First wheel after the motor in a hobby servo: it should run quietly at about 3,200 rpm and weigh little.

The motor's steel pinion has 10 teeth, module 0.3, 20°, shift +0.35. It stands 9.0 mm from the wheel's axis, and we need 50 teeth. The motor gives at most 5.6 mN·m.

The wheel sits on a brass pinion's splined stub, 1.25 mm long: 11 teeth, module 0.3, 20°, shift +0.4, thinned by 0.025 mm, turned down to 3.5 mm. It must not slip or work loose there.

Heights are from the stub's free end, which points down. The case's deck lies 0.3 mm below it. Another wheel turns 1.6 mm above it and overlaps ours. The motor pinion spans the whole space between.

Air in the servo may be dry or damp, and there is grease on the teeth. 30,000 a year.

A tooth force of 5.6 / 1.5 = 3.7 N is small enough for plastic. PA6 is light, damps the noise of the fastest mesh, and can be moulded complete with its teeth.

Nylon takes up water and grows. The tips and roots are therefore moulded 0.1 mm small on the diameter, about 0.65%, and reach size in room air. The teeth are also thinned by 0.09 mm, so that the mesh still has backlash when the wheel swells.

The wheel is a plain disc, 1.2 mm thick. It stays within the stub's 1.25 mm and leaves about 0.35 mm to the wheel above. With no hub or web it shrinks evenly, which helps such small teeth stay round.

The hole copies the stub's spline, 0.08 mm under size. That is a firm press for nylon, and the flanks take the torque even if the grip relaxes. A pin gate feeds the disc beside the hole.

The part in CadQuery (millimetres):

```python
"""Nylon wheel; z = 0 is its lower face, 0.05 above the stub's free end."""

import math
import cadquery as cq

FAST_THIN = 0.025
NYLON_THIN = 0.09
NYLON_SWELL = 0.1  # the nylon wheel is moulded this much small, and grows to size in room air
NYLON_WHEEL = (0.3, 50, -0.35, NYLON_THIN, 20)
FIRST_PINION = (0.3, 11, 0.4, FAST_THIN, 20)
STUB_GRIP, NYLON_GRIP = 0.03, 0.08  # a wheel's splined hole is this much under its pinion's stub
FIRST_STUB_D = 3.5
NYLON_T = 1.2


def tip_d(gear):
    module, teeth, shift, *_ = gear
    return module * (teeth + 2 + 2 * shift)


def root_d(gear):
    module, teeth, shift, *_ = gear
    return module * (teeth - 2.5 + 2 * shift)


def polar(r, degrees):
    return r * math.cos(math.radians(degrees)), r * math.sin(math.radians(degrees))


def gear_outline(gear, outside=None, root=None):
    """Involute teeth with round roots, the first on +x; outside cuts their tips down."""
    module, teeth, shift, thin, pressure_angle = gear
    alpha, pitch_r = math.radians(pressure_angle), module * teeth / 2
    base_r, root_r, tip_r = pitch_r * math.cos(alpha), (root or root_d(gear)) / 2, (outside or tip_d(gear)) / 2
    thickness = module * (math.pi / 2 + 2 * shift * math.tan(alpha)) - thin
    start_r = max(base_r, root_r + 0.3 * module)
    middle_r = (start_r + tip_r) / 2

    def spot(r, tooth, side):
        roll = math.acos(min(base_r / r, 1))
        half = thickness / (2 * pitch_r) + math.tan(alpha) - alpha - math.tan(roll) + roll
        return polar(r, 360 * tooth / teeth + side * math.degrees(half))

    outline = cq.Workplane("XY").moveTo(*spot(start_r, 0, -1))
    for k in range(teeth):
        outline = (
            outline.threePointArc(spot(middle_r, k, -1), spot(tip_r, k, -1))
            .threePointArc(spot(tip_r, k, 0), spot(tip_r, k, 1))
            .threePointArc(spot(middle_r, k, 1), spot(start_r, k, 1))
            .threePointArc(spot(root_r, k + 0.5, 0), spot(start_r, k + 1, -1))
        )
    return outline.close()


def stub_hole(gear, stub_d, grip=STUB_GRIP):
    """The splined hole by which a wheel is pressed onto its pinion."""
    return gear_outline((*gear[:3], gear[3] + grip / 2, gear[4]), outside=stub_d - grip, root=root_d(gear) - grip)


wheel = gear_outline(
    NYLON_WHEEL, outside=tip_d(NYLON_WHEEL) - NYLON_SWELL, root=root_d(NYLON_WHEEL) - NYLON_SWELL
).extrude(NYLON_T)
wheel = wheel.cut(stub_hole(FIRST_PINION, FIRST_STUB_D, NYLON_GRIP).extrude(NYLON_T))

result = wheel
```
